Give the index finger of a child's prosthetic hand its outside: it should look like a finger, grip, and be soft to touch. Inside is a milled aluminium core. From the knuckle's axis, with y toward the palm and z toward the tip, its blade bends through (0.7, 14), (4.8, 30), (13.9, 44) and (22.1, 52) mm. The blade is 5 mm wide, 4 mm of that on the thumb's side of the centre, 6.8 mm deep at its foot and 4 mm at its end, with three 2.5 mm cross holes. The core's two cheeks reach 7.55 mm to each side, and on each an axle end of up to 8.6 mm must stay reachable. The root swings 90 degrees over a knuckle 12 mm wide and of 9.6 mm radius. On the palm side the housing round the end of the finger's worm, 8.8 mm wide, stands out to a radius of 13 mm. It passes between two ledges inside the core's cheeks, 9.3 mm apart and from z = 6 to 14.3 mm, whose undersides are the end stops and stay bare. The middle finger's side lies 9.2 mm from the centre, the end of its axle, 6 mm across, only 8.9 mm, and the tip may reach z = 70 mm. The pad presses with 15 N, amid sweat and sand; 150 a year.

Silicone grips, gives way and washes clean. It is pressed round the core in a mould and flows through the three cross holes, so the pad's push cannot peel it off.

The finger follows the bent blade and ends at about z = 59.5 mm, where the nail meets the pad. Round the pad, at about z = 49 mm, some 4 mm of silicone lies in front of the metal, so the tip shapes itself to what it holds. The back carries a shallow nail, about 11.5 mm long, sunk behind its root.

At the root the skin is 17.2 mm wide. That covers each cheek by about 1 mm and stays 0.6 mm from the middle finger's side and 0.3 mm from the end of its axle. The opening for the knuckle has a radius of 10 mm, so 0.4 mm stays free as the finger swings, and its lip at the back is arched. Between the core's ledges a pocket runs up to z = 14.3 mm, 1.3 mm beyond the worm's housing. Recesses of 9 mm on both sides keep the axle's two ends within reach.

The model, in build123d:

```python
"""Index skin."""

import math
from bisect import bisect
from itertools import accumulate
from build123d import *

LITTLE_X = 13.1  # little knuckle from the ring knuckle, on the same axle
BUSH_T = 0.5
BLOCK_W = 11
LEDGE_H, LEDGE_IN, LEDGE_Y = 6, 4.65, (-5.1, 5.6)  # above the axle, half the gap between the two, from back to palm
KNUCKLE_W = BLOCK_W + 2 * BUSH_T
KNUCKLE_R = 9.6
LITTLE_W = 8
LITTLE_R = 7.1
FORK_PLAY, CHEEK_T, FORK_GAP, RECESS_D = 0.05, 1.5, 0.4, 9
FORK_IN = KNUCKLE_W / 2 + FORK_PLAY
FORK_OUT = FORK_IN + CHEEK_T
LITTLE_IN = LITTLE_W / 2 + FORK_PLAY
LITTLE_OUT = LITTLE_IN + CHEEK_T
CROTCH_Z, LIP_Z, LITTLE_LIP_Z, LIP_ARCH, LIP_CORNER = 14.3, 8, 5.4, 1.7, 2
CORE_STEPS = ((FORK_OUT, 8.6), (6.6, 15.5), (5.8, 17.4))  # half width of a core up to each height
LITTLE_STEP, KEY_D = 9.8, 2.5
INDEX = [(0, -8.6, 8.6, -9.5, 9.5, 3.8), (6, -8.6, 8.6, -9.4, 8.6, 3.6), (11, -8.4, 8.4, -8.2, 8.6, 3), (16, -7.8, 7.4, -6.1, 9.5, 2.4), (21, -7.6, 6.7, -4.3, 10.3, 2.3),
         (27, -7.6, 6.2, -3.3, 11.3, 2.3), (32, -7.8, 5.8, -2.1, 13.4, 2.3), (38, -7.8, 5.2, 1.8, 17.5, 2.3), (44, -7.7, 4.7, 6.2, 21.9, 2.3),
         (49, -7.6, 4.2, 9.9, 27.6, 2.3), (54, -7.2, 3.6, 16, 30.9, 2.3), (57.5, -6.5, 2.9, 20.4, 30.9, 2.3), (60.5, -4.4, 0.8, 24, 27.8, 2.3)]
LITTLE = [(0, -6.6, 6.6, -7, 7, 4), (5, -6.6, 6.6, -6.8, 6.8, 3.7), (10, -6, 6.7, -5.6, 6.8, 3), (15, -3.9, 6.7, -4, 7, 2.4), (20, -3.6, 6.4, -2.8, 8.4, 2.3),
          (27, -3.2, 6.4, -0.3, 11.5, 2.3), (33, -2.7, 6.4, 3.1, 17.1, 2.3), (37, -2.2, 6.4, 6.9, 22.5, 2.3), (40, -1.6, 6.1, 13, 24.9, 2.3), (43, -0.7, 5.4, 18.9, 24.9, 2.3),
          (44.8, 0.8, 4, 21.7, 23.9, 2.3)]
WEB = [(2, 5, 13, -6, 6, 3), (8, 4.6, 13.4, -6.2, 6.4, 3), (12, 4.6, 13.4, -4.8, 6.2, 3), (14, 5, 13, -2.8, 5, 3), (15, 6, 12, -0.8, 3.2, 3)]  # ring to little finger
INDEX_NAIL = (18.4, 55.2, 24)
LITTLE_NAIL = (16.7, 41, 22)
NAIL_L, NAIL_R = 10, 26
INDEX_CORE = [(0, 0, 6.3), (0.7, 14, 3.4), (4.8, 30, 3), (13.9, 44, 2.6), (22.1, 52, 2)]
LITTLE_CORE = [(0, 0, 5.3), (0.8, 11, 2.8), (4.7, 26, 2.4), (9.6, 33.8, 2.2), (16.1, 37.8, 1.5)]
INDEX_BLADE = (-4, 1)
LITTLE_BLADE = (0.2, 4)
UP = (Align.CENTER, Align.CENTER, Align.MIN)
X = Vector(1, 0, 0)
Y = Vector(0, 1, 0)


def hole(at, way, d, depth, mouth=0.0, point=False):
    """Cuts a hole from at along way; mouth is the diameter of its 90 degree lead-in or countersink."""
    with Locations(Plane(at, z_dir=way)):
        Cylinder(d / 2, depth, align=UP, mode=Mode.SUBTRACT)
        if mouth:
            Cone(mouth / 2, d / 2, (mouth - d) / 2, align=UP, mode=Mode.SUBTRACT)
        if point:
            with Locations((0, 0, depth)):
                Cone(d / 2, 0, 0.18 * d, align=UP, mode=Mode.SUBTRACT)


def chain(discs):
    """Discs (x, y, radius), each joined to the next by their tangents."""
    with BuildSketch() as shape:
        for (ax, ay, ar), (bx, by, br) in zip(discs, discs[1:]):
            heading, spread = math.atan2(by - ay, bx - ax), math.acos((ar - br) / math.hypot(bx - ax, by - ay))
            rim = lambda x, y, r, side: (x + r * math.cos(heading + side * spread), y + r * math.sin(heading + side * spread))
            with BuildLine():
                Line(rim(ax, ay, ar, -1), rim(bx, by, br, -1))
                ThreePointArc(rim(bx, by, br, -1), rim(bx, by, br, 0), rim(bx, by, br, 1))
                Line(rim(bx, by, br, 1), rim(ax, ay, ar, 1))
                ThreePointArc(rim(ax, ay, ar, 1), rim(ax, ay, -ar, 0), rim(ax, ay, ar, -1))
            make_face()
    return shape.sketch


def across(sketch, x0, x1, mode=Mode.ADD):
    """Extrudes a (y, z) sketch from x0 to x1."""
    return extrude(Plane.YZ.offset(x0) * sketch, x1 - x0, dir=X, mode=mode)


def through(sketch, y0, y1, mode=Mode.ADD):
    """Extrudes an (x, z) sketch from y0 to y1."""
    return extrude(Plane.XZ.offset(-y0) * sketch, y1 - y0, dir=Y, mode=mode)


def slab(x0, x1, y0, y1, z0, z1):
    return Solid.make_box(x1 - x0, y1 - y0, z1 - z0, Plane((x0, y0, z0)))


def even(rows, count):
    """Rows at even steps, on curves that pass through the given ones and never overshoot them."""
    steps = [math.hypot(b[0] - a[0], max(abs(v - u) for u, v in zip(a[1:], b[1:]))) for a, b in zip(rows, rows[1:])]
    rates = [[(v - u) / h for u, v in zip(a, b)] for a, b, h in zip(rows, rows[1:], steps)]
    slopes = [rates[0], *([2 * p * q / (p + q) if p * q > 0 else 0 for p, q in zip(a, b)] for a, b in zip(rates, rates[1:])), rates[-1]]
    out = []
    for i in range(count):
        s, k = i * sum(steps) / (count - 1), 0
        while k < len(steps) - 1 and s > steps[k]:
            s, k = s - steps[k], k + 1
        t, h = s / steps[k], steps[k]
        out.append([(1 + 2 * t) * (1 - t) ** 2 * a + t * (1 - t) ** 2 * h * p + t * t * (3 - 2 * t) * b + t * t * (t - 1) * h * q
                    for a, b, p, q in zip(rows[k], rows[k + 1], slopes[k], slopes[k + 1])])
    return out


def spaced(fine, count):
    """count + 1 points at equal steps along a fine polyline."""
    run = [0, *accumulate((b - a).length for a, b in zip(fine, fine[1:]))]
    spots = [(bisect(run, s := run[-1] * k / count) - 1, s) for k in range(1, count)]
    return [fine[0], *(fine[i] + (fine[i + 1] - fine[i]) * ((s - run[i]) / (run[i + 1] - run[i])) for i, s in spots), fine[-1]]


def full(value, fullness):
    return math.copysign(abs(value) ** (2 / fullness), value)


def oval(z, x0, x1, y0, y1, fullness):
    turns = [math.radians(67 + k) for k in range(361)]
    fine = [Vector((x0 + x1 + (x1 - x0) * full(math.cos(t), fullness)) / 2, (y0 + y1 + (y1 - y0) * full(math.sin(t), fullness)) / 2, z) for t in turns]
    return Wire([Edge.make_spline(spaced(fine, 24)[:-1], periodic=True, parameters=list(range(25)))])


def skin(rows, count=36):
    return Solid.make_loft([oval(*row) for row in even(rows, count)])


def rooted(rows):
    """Rounds a finger's root about its axle."""
    _, x0, x1, _, radius, fullness = rows[0]
    turns = [math.radians(a) for a in (10, 20, 32, 45, 60, 75)]
    return [(-radius * math.cos(t), x0 + 1.6 * math.cos(t) ** 8, x1 - 1.6 * math.cos(t) ** 8, -radius * math.sin(t), radius * math.sin(t), fullness) for t in turns] + rows


def finger_body(rows, nail):
    y, z, slope = nail
    with BuildPart() as above:
        add(slab(-8, 8, 0, 15, -4, 8))
        with Locations(((rows[-1][1] + rows[-1][2]) / 2, NAIL_L / 2, -math.sqrt(NAIL_R ** 2 - NAIL_L ** 2 / 4))):
            Sphere(NAIL_R, rotation=(0, 90, 90), mode=Mode.SUBTRACT)
    with BuildPart() as body:
        add(skin(rooted(rows)))
        add(Pos(0, y, z) * Rot(slope, 0, 0) * above.part, mode=Mode.SUBTRACT)
    return body.part


def fork_room(half, radius, lip, crotch=False, below=14):
    """What a finger leaves free for its knuckle."""
    with BuildPart() as room:
        with BuildSketch() as side:
            with BuildLine():
                Polyline((0, radius), (14, radius), (14, -below), (-radius, -below), (-radius, 0))
                RadiusArc((-radius, 0), (0, radius), radius)
            make_face()
        across(side.sketch, -half, half)
        add(slab(-half, half, -0.42 * radius, 0, 0, radius))  # up to the core's shoulder
        with BuildSketch() as mouth:
            with BuildLine():
                Polyline((-half, lip - LIP_ARCH), (-half, -below), (half, -below), (half, lip - LIP_ARCH))
                ThreePointArc((half, lip - LIP_ARCH), (0, lip), (-half, lip - LIP_ARCH))
            make_face()
            fillet(mouth.vertices().group_by(Axis.Y)[-1], LIP_CORNER)
        through(mouth.sketch, -14, -1)
        if crotch:  # lets the worm's end pass between the core's ledges
            with BuildSketch() as pocket:
                Polygon((-4.5, 5), (14, 5), (14, CROTCH_Z), (-3, CROTCH_Z), (-4.5, 11.4), align=None)
            across(pocket.sketch, -LEDGE_IN, LEDGE_IN)
            add([slab(x, x + 3, *LEDGE_Y, LEDGE_H, CROTCH_Z) for x in (LEDGE_IN, -LEDGE_IN - 3)], mode=Mode.SUBTRACT)
    return room.part


def fork_rooms(pair, below=14):
    rooms = [fork_room(FORK_IN, KNUCKLE_R + FORK_GAP, LIP_Z, True, below)]
    if pair:
        rooms.append(Pos(LITTLE_X, 0, 0) * fork_room(LITTLE_IN, LITTLE_R + FORK_GAP, LITTLE_LIP_Z, False, below))
    return rooms


def finger_outside(rows, nail, pair=False):
    """A finger, or ring and little finger with their web, with the recesses for the axle's ends."""
    with BuildPart() as finger:
        add(finger_body(rows, nail))
        if pair:
            add(Pos(LITTLE_X, 0, 0) * finger_body(LITTLE, LITTLE_NAIL))
            add(skin(WEB, 12))
        hole((-FORK_OUT, 0, 0), -X, RECESS_D, 3)
        hole((LITTLE_X + LITTLE_OUT if pair else FORK_OUT, 0, 0), X, RECESS_D, 3)
    return finger.part


def core_blank(bends, blade):
    with BuildPart() as core:
        across(chain(bends), -FORK_OUT, FORK_OUT)
        for (_, z), (left, right) in zip(CORE_STEPS, [*((-half, half) for half, _ in CORE_STEPS[1:]), blade]):
            add([slab(right, 9, -20, 50, z, 80), slab(-9, left, -20, 50, z, 80)], mode=Mode.SUBTRACT)
        add(slab(-FORK_IN, FORK_IN, -20, 20, -20, LEDGE_H), mode=Mode.SUBTRACT)
        add(slab(-LEDGE_IN, LEDGE_IN, -20, 20, 0, CROTCH_Z), mode=Mode.SUBTRACT)
        for y, z in key_holes(bends):
            hole((-5, y, z), X, KEY_D, 10)
    return core.part


def little_blank():
    with BuildPart() as core:
        across(chain(LITTLE_CORE), -LITTLE_OUT, LITTLE_OUT)
        add([slab(-9, LITTLE_BLADE[0], -20, 50, LITTLE_STEP, 80), slab(LITTLE_BLADE[1], 9, -20, 50, LITTLE_STEP, 80)], mode=Mode.SUBTRACT)
        add(slab(-LITTLE_IN, LITTLE_IN, -20, 20, -20, LITTLE_R + FORK_GAP), mode=Mode.SUBTRACT)
        for y, z in key_holes(LITTLE_CORE):
            hole((-5, y, z), X, KEY_D, 10)
    return core.part


def key_holes(bends):
    """Where the silicone flows through a core."""
    _, a, b, c, _ = bends
    return [((a[0] + b[0]) / 2, (a[1] + b[1]) / 2), b[:2], c[:2]]


rows = INDEX
nail = INDEX_NAIL
bends = INDEX_CORE
blade = INDEX_BLADE
pair = False

with BuildPart() as cover:
    add(finger_outside(rows, nail, pair))
    for room in fork_rooms(pair):
        add(room, mode=Mode.SUBTRACT)
    add(core_blank(bends, blade), mode=Mode.SUBTRACT)
    if pair:
        add(Pos(LITTLE_X, 0, 0) * little_blank(), mode=Mode.SUBTRACT)

result = cover.part
```
